The food chamber of an ice cream kiosk needs a bottom that keeps spilt mix, sauce and wash water out of the machinery below; 200 are needed a year. Measured from the cabinet's centreline (x, to the right) and the back of its front frame (y, rearwards), it meets steel side walls at x = ±468.5 mm and a steel bulkhead at y = 280.5 mm, and all joints must be tight. An upright hinge bar of 6 × 25 mm stands against the left wall from y = 2 to 27 mm and passes through the floor's level. A cable chain's bracket is held from above by two M3 screws at x = −23 and −7, y = 233 mm. The floor bears a drip tray of about 4 kg when full and a cleaning hand of 100 N, and it is wiped down daily.

Tight joints on all four sides call for welding, and the walls are steel, so I use mild steel sheet, laser-cut and powder coated after welding. The blank is a flat 937 × 280.5 mm, without flanges that would trap dirt.

I choose 1.5 mm. With rigidly clamped edges, such a plate sinks under 100 N by about 0.0072 × 100 × 280² / 64,900 = 0.9 mm. Walls, front frame and bulkhead are 1.5 mm sheet too and give way a little, so it sinks further, but no more than with hinged edges: 0.0169 × 100 × 280² / 64,900 = 2.0 mm. A cleaner may feel that, but it does no harm.

The hinge bar gets a notch 7 mm wide that runs 28 mm in from the front edge. It is open to the front, so the bar can slide in after the floor. That leaves a 2 mm slot between bar and front frame, which the weld has to fill. A notch of 6 × 27 mm would have no play, and a rolled bar can be up to 0.5 mm too thick to enter it. The weld also fills the 1 mm gap that the play leaves beside and behind the bar.

The sheet is too thin for a good M3 thread. The two chain holes are therefore 4.2 mm, for press-in nuts from below, and no loose nut has to be held under the floor. These nuts are open right through, and water would creep down dry screws into the machinery. I therefore have the bracket and both screws bedded in food-grade silicone sealant when they are fitted, which makes the floor tight here too. Whoever takes the bracket off must renew the sealant.

The part in FreeCAD (millimetres):

```python
"""Chamber floor. Welded all round to side walls, front frame and bulkhead.

The origin lies on the ground, under the middle of the door's face: the back of the front frame is y = 59.5, and the floor's top is z = 380.
"""

import FreeCAD as App
import Part
from FreeCAD import Vector

DOWN = Vector(0, 0, -1)
CLINCH = {3: (4.2, 6.3, 1.5), 4: (5.4, 7.9, 2), 5: (6.4, 8.7, 2), 6: (8.7, 11, 4)}  # clinch nuts: shank, body, height
SKIN = 1.5
THICK = 6
WIDTH = 940
HALF = WIDTH / 2
WALL_X = HALF - SKIN
DOOR_DEPTH, DOOR_GAP = 55, 3
SHELL_Y = DOOR_DEPTH + DOOR_GAP
BULKHEAD_Y = 340
CHAMBER_Z = 380
HINGE_HOLE = (17.5, 18)
HINGE_Y = DOOR_DEPTH + DOOR_GAP / 2
STRIP_W = 25
STRIP_PLAY = 1  # beside and behind the hinge strip, which may be rolled too thick; the weld fills it
DROP_X = 260
RAIL_Y = 325
BEAM = (25, 40, 3)
BEAM_FACE = RAIL_Y - BEAM[0] / 2
X_RANGE = (-580, 30)
X_RAIL = (15, 10, 16, 32, 59, 25, 4)
UPRIGHT_T = 8
UPRIGHT_Y = BEAM_FACE - X_RAIL[2] - UPRIGHT_T
CHAIN_HOLES = (-8, 8)
CHAIN_X, CHAIN_Y = DROP_X + sum(X_RANGE) / 2, UPRIGHT_Y + UPRIGHT_T / 2  # its fixed end lies at mid-stroke


def holes(spots, d, way, depth):
    """Holes that start at the spots and run along way."""
    return [Part.makeCylinder(d / 2, depth, Vector(*p), way) for p in spots]


def block(xs, ys, zs):
    return Part.makeBox(xs[1] - xs[0], ys[1] - ys[0], zs[1] - zs[0], Vector(xs[0], ys[0], zs[0]))


def span(size, centre=0):
    return centre - size / 2, centre + size / 2


piece = block(span(2 * WALL_X), (SHELL_Y + SKIN, BULKHEAD_Y), (CHAMBER_Z - SKIN, CHAMBER_Z))
piece = piece.cut(block((-WALL_X, THICK + STRIP_PLAY - WALL_X), (SHELL_Y, HINGE_Y + HINGE_HOLE[0] + STRIP_W / 2 + STRIP_PLAY), span(2 * SKIN, CHAMBER_Z)))  # for the hinge strip
piece = piece.cut(holes([(CHAIN_X + x, CHAIN_Y, CHAMBER_Z) for x in CHAIN_HOLES], CLINCH[3][0], DOWN, SKIN))  # the nuts are open, so bracket and screws are bedded in silicone

result = piece.removeSplitter()
Part.show(result)
```
